Each of a drone's four motor pods has a lamp that must be seen at dusk from ahead and from both sides. Design its window: 200,000 a year, outdoors, bumped now and then. Datum: the pod's axis, heights from the sill. The pod is round, 11.8 mm in outer radius and 10.25 inside. Its opening is 13.8 mm wide at the sill, 13.7 at the top and 6.25 high, and open at the sill until a lid closes it from below. A lamp board of 13 x 7 x 0.8 mm, with one LED, stands upright behind it with its front face 5.5 mm from the axis, and is held by the window. Two ribs on the lid stand close behind the board. The window goes in from below and must not fall out.

It has to be clear and survive knocks, so it is moulded in polycarbonate.

The front is a round face of 12.9 mm radius, 1.1 mm proud of the pod, with bevelled ends; light therefore leaves to the sides as well as ahead. The body is 13.6 x 6.2 mm, about 0.1 mm short of the opening on each side. A flange behind it is 15.6 mm wide, 1.1 mm thick and stands 1 mm higher than the body. It is wider than the opening, so the lens can't come out forward. The lid keeps it from dropping, and the lid's ribs behind the board keep a knock from pushing it in. Its corners lie 10.2 mm from the axis and just fit inside the pod.

The back is hollow, with walls of 1.2 to 1.3 mm, at the bevelled ends too. That leaves room for the LED and avoids a thick block that would sink as it cools. The hollow's two front corners are bevelled parallel to the ends and 1.2 mm inside them; square corners would leave only 0.58 mm of wall, just where knocks land. The board is bonded to the flat rear rim at 5.5 mm. Mould parting and gate are both at the flange, out of sight.

CAD program (CadQuery, mm):

```python
"""Lamp lens. x runs outward from the pod's axis, z upward; the sill lies at z = 54."""

from math import radians, tan
import cadquery as cq

LENS_WIDTH, LENS_Z, LENS_R, LENS_BACK = 13.6, (54, 60.2), 12.9, 5.5

half, (z0, z1) = LENS_WIDTH / 2, LENS_Z
height, middle = z1 - z0, (z0 + z1) / 2

# plan of the bevels, from the pod's axis
ends = [
    (0, half + 1),
    (LENS_R - 4.9, half + 1),
    (LENS_R + 1.4, half - 3.5),
    (LENS_R + 1.4, 3.5 - half),
    (LENS_R - 4.9, -half - 1),
    (0, -half - 1),
]

# the block's sides lean inward by 0.5 degrees, its rounded corners with them
depth = LENS_R + 1 - LENS_BACK
lean = depth * tan(radians(0.5))
near = cq.Sketch().rect(LENS_WIDTH, height).vertices().fillet(0.8)
far = cq.Sketch().rect(LENS_WIDTH - 2 * lean, height - 2 * lean).vertices().fillet(0.8 - lean)
lens = (
    cq.Workplane("YZ", origin=(LENS_BACK, 0, middle))
    .placeSketch(near, far.moved(cq.Location(cq.Vector(0, 0, depth))))
    .loft(ruled=True)
)

# round front with chamfered rims
front = (
    cq.Workplane("XZ")
    .polyline([
        (0, z0),
        (LENS_R - 0.9, z0),
        (LENS_R, z0 + 0.9),
        (LENS_R, z1 - 0.9),
        (LENS_R - 0.9, z1),
        (0, z1),
    ])
    .close()
    .revolve(360, (0, 0, 0), (0, 1, 0))
)
lens = lens.intersect(front)

# bevelled ends
lens = lens.intersect(
    cq.Workplane("XY", origin=(0, 0, z0)).polyline(ends).close().extrude(height)
)

# flange behind the pod's wall
flange = cq.Workplane("XY", origin=(LENS_BACK, 0, z0)).box(
    1.1, LENS_WIDTH + 2, height + 1, centered=(False, True, False)
)
lens = lens.union(flange)

hollow = (
    cq.Workplane("YZ", origin=(LENS_BACK, 0, middle))
    .rect(LENS_WIDTH - 2.4, height - 2.4)
    .extrude(LENS_R - LENS_BACK, taper=1)
)
hollow = hollow.intersect(
    cq.Workplane("XY", origin=(0, 0, z0)).circle(LENS_R - 1.3).extrude(height)
)
# keeps the wall behind the bevels
hollow = hollow.intersect(
    cq.Workplane("XY", origin=(0, 0, z0))
    .polyline(ends)
    .close()
    .offset2D(-1.2, "intersection")
    .extrude(height)
)

result = lens.cut(hollow)
```
